A nose cone is wanted for a four-blade propeller that turns at 8,000 rpm. It comes off to change the propeller, and goes on after it.

Datum: the front face of the motor's cap, heights forward.

- Cap: face 52 mm across, with a ring groove 40.6 to 47 mm across and 2.2 mm deep.
- Propeller hub: 28 mm across, height 12 to 24. Nut: 15 mm over its corners, up to 35.
- Blades: 90° apart. Where they pass the cone each is up to 10 mm wide, and they lie between heights 8 and 28.
- Shaft: 8 mm, ends at height 37, tapped M3, 8 mm deep.

The same part serves a front and a rear propeller. Rain and insects hit it at 35 m/s. We use 400 a year.

The cone must drop over fixed blades, so its four slots are open at the base. They are 15 mm wide and reach to height 33, which clears the blades of either propeller. Sintered PA12 gives slots and thin wall in one piece without a mould.

The slots cut the skirt into four tongues, which would flare at 8,000 rpm. Each tongue therefore ends in a foot, 2 mm deep, that stands in the cap's groove with 0.15 mm to its outer wall. The groove takes the outward pull, and the wall can stay 1.5 mm thick.

One M3 screw at the tip holds the cone. A solid post round it ends 0.3 mm short of the shaft, so tightening presses the base onto the cap and not the post onto the shaft. The base is 52 mm across, flush with the cap, and the tip stands 52 mm ahead of it.

The part in OpenSCAD (millimetres):

```openscad
// Spinner. z runs forward along the shaft's axis, and the front face of the motor's cap lies at z = 68.

$fn = 192;

SHAFT = [-10, 105];
SPINNER = [[26, 68], [25.4, 78], [23.6, 88], [19.8, 99], [13, 110], [4.5, 120]];  // radius, z
SPINNER_FOOT = [21.8, 23.35, 2];
BLADES = 4;

rim = SPINNER[0][0];
base = SPINNER[0][1];
tip = SPINNER[len(SPINNER) - 1][1];
inner = SPINNER_FOOT[0];
outer = SPINNER_FOOT[1];
drop = SPINNER_FOOT[2];
wall = 1.5;
bore = 1.65;
boss = 4.5;

// Slope at a of the cubic through four points, spaced by their chords.
function end_slope(a, b, c, d) =
    let (
        h0 = norm(b - a), h1 = norm(c - b), h2 = norm(d - c),
        s0 = (b - a) / h0, s1 = (c - b) / h1, s2 = (d - c) / h2,
        q0 = (s1 - s0) / (h0 + h1),
        q1 = (s2 - s1) / (h1 + h2)
    )
    s0 - h0 * q0 + h0 * (h0 + h1) * (q1 - q0) / (h0 + h1 + h2);

// Slopes at points i to the last that keep the curvature continuous.
function slopes(p, last, g, c = 0, i = 1) =
    i == len(p) - 1 ? [last] :
    let (
        h0 = norm(p[i] - p[i - 1]),
        h1 = norm(p[i + 1] - p[i]),
        r = 3 * (h1 / h0 * (p[i] - p[i - 1]) + h0 / h1 * (p[i + 1] - p[i])),
        k = 2 * (h0 + h1) - h1 * c,
        g1 = (r - h1 * g) / k,
        c1 = h0 / k,
        rest = slopes(p, last, g1, c1, i + 1)
    )
    concat([g1 - c1 * rest[0]], rest);

// A smooth cubic curve through four or more points.
function spline(p, steps = 16) =
    let (
        n = len(p),
        first = end_slope(p[0], p[1], p[2], p[3]),
        last = -end_slope(p[n - 1], p[n - 2], p[n - 3], p[n - 4]),
        m = concat([first], slopes(p, last, first))
    )
    concat(
        [for (i = [0 : n - 2], j = [0 : steps - 1])
            let (t = j / steps, h = norm(p[i + 1] - p[i]))
            (1 + 2 * t) * pow(1 - t, 2) * p[i]
            + t * pow(1 - t, 2) * h * m[i]
            + t * t * (3 - 2 * t) * p[i + 1]
            + t * t * (t - 1) * h * m[i + 1]],
        [p[n - 1]]
    );

module shell_profile() {
    polygon(concat(
        spline(SPINNER),
        [
            [bore, tip],
            [bore, SHAFT[1] + 0.3],
            [boss, SHAFT[1] + 0.3],
            [boss, tip - 5]
        ],
        spline(concat(
            [[9.3, 112]],
            [for (i = [len(SPINNER) - 3 : -1 : 0]) SPINNER[i] - [wall, 0]]
        ))
    ));
}

module foot_profile() {
    polygon([
        [inner, base - drop],
        [outer - 0.4, base - drop],
        [outer, base - drop + 0.4],
        [outer, base],
        [rim - 1, base],
        [rim - 1.4, base + 7],
        [inner, base + 1.5]
    ]);
}

module blade_opening() {
    rotate([90, 0, 90])
        translate([0, 0, 12])
            linear_extrude(height = 18)
                offset(r = 6) offset(delta = -6)
                    translate([-7.5, 55]) square([15, 46]);
}

difference() {
    rotate_extrude()
        union() {
            shell_profile();
            foot_profile();
        }
    for (k = [0 : BLADES - 1])
        rotate([0, 0, 90 * k]) blade_opening();
}
```
